A ball nut drives the piston of a glider's buoyancy pump. This part sits between the two, keeps their back end central in the cylinder and stops the nut turning.

- Cylinder: 94 mm bore, anodised aluminium, dry. Travel 84 mm at 3.7 mm/s. A slot runs along its top.
- Piston end: a ring 58 mm outside and 36 mm inside.
- Nut: 36 mm body passing through; flange 58 mm across, 44 mm over its flats.
- Six M6 screws pass from nut to piston on a 47 mm circle, at 0, 45, 135, 180, 225 and 315°, with the slot at 90°.
- A sliding shoe, 12 mm long and 9.94 mm wide, stands in the slot. Its foot is 43 mm from the axis, and an M4 screw enters 8 mm below it.
- A sensor rod with an M4 thread joins 33 mm from the axis, opposite the slot.
- Thrust 12.7 kN; torque 11 N m.
- Yearly need: 50.

It rubs on anodised aluminium without grease, so acetal is the natural material. A disc turned from rod and then drilled and milled suits 50 a year.

The outside is 93.6 mm, which leaves 0.2 mm all round in the bore. The 12 mm thickness seats the shoe over its whole length.

The price of a plastic disc is that the thrust passes through it. Under the nut's flange about 1,000 mm² remain after flats and screw holes, so 12.7 kN gives 13 MPa. Acetal bears that, but it will creep a little, and the six screws should be checked at service.

The shoe sits in a notch 10 mm wide, whose floor is 43 mm from the axis. Its sides are 3.5 mm high and help the screw to carry the torque. The M4 thread below is 9.5 mm deep. A second M4 thread, right through, takes the sensor's rod.

The part in OpenSCAD (millimetres):

```openscad
// Guide disc.

$fn = 192;
eps = 0.01;

TOP = 90;
M4 = 4;
M4_PITCH = 0.7;  // ISO 261 pitch
M6_CLEAR = 6.6;  // ISO 273 clearance hole
LEAD_IN = 0.5;
PUMP_BORE_R = 47;
GUIDE_T = 12;
GUIDE_SLOT_W = 10;
GUIDE_SEAT_R = 43;
GUIDE_SHOE_TAP_DEPTH = 9.5;
BALL_NUT_D = 36;
NUT_BOLTS = [for (a = [0, 45, 135, 180, 225, 315]) polar(23.5, a)];
PUMP_POT_AT = [0, -33];

function polar(r, degrees) = [r * cos(degrees), r * sin(degrees)];

// A plain ring with all four edges broken.
module bush(outer, inner, length, edge = LEAD_IN) {
    rotate_extrude()
        polygon([
            [inner + edge, 0],
            [outer - edge, 0],
            [outer, edge],
            [outer, length - edge],
            [outer - edge, length],
            [inner + edge, length],
            [inner, length - edge],
            [inner, edge]
        ]);
}

// Through holes along z.
module holes(points, d, depth) {
    for (p = points)
        translate([p[0], p[1], -eps])
            cylinder(d = d, h = depth + 2 * eps);
}

// A blind tapped hole along z from its mouth, with the drill that goes before the tap.
module blind_tap(d, pitch, depth) {
    translate([0, 0, -eps]) {
        cylinder(d = d, h = depth + eps);
        cylinder(d = d - pitch, h = depth + 2 * pitch + eps);
    }
}

// A flat along z, so far from the axis.
module cut_flat(angle, distance, start, end, width = 60) {
    rotate(angle)
        translate([distance, -width / 2, start - eps])
            cube([20, width, end - start + 2 * eps]);
}

difference() {
    bush(PUMP_BORE_R - 0.2, BALL_NUT_D / 2 + 0.03, GUIDE_T);
    cut_flat(TOP, GUIDE_SEAT_R, 0, GUIDE_T, GUIDE_SLOT_W);
    holes(NUT_BOLTS, M6_CLEAR, GUIDE_T);
    holes([PUMP_POT_AT], M4, GUIDE_T);
    rotate(TOP)
        translate([GUIDE_SEAT_R, 0, GUIDE_T / 2])
            rotate([0, -90, 0])
                blind_tap(M4, M4_PITCH, GUIDE_SHOE_TAP_DEPTH);
}
```
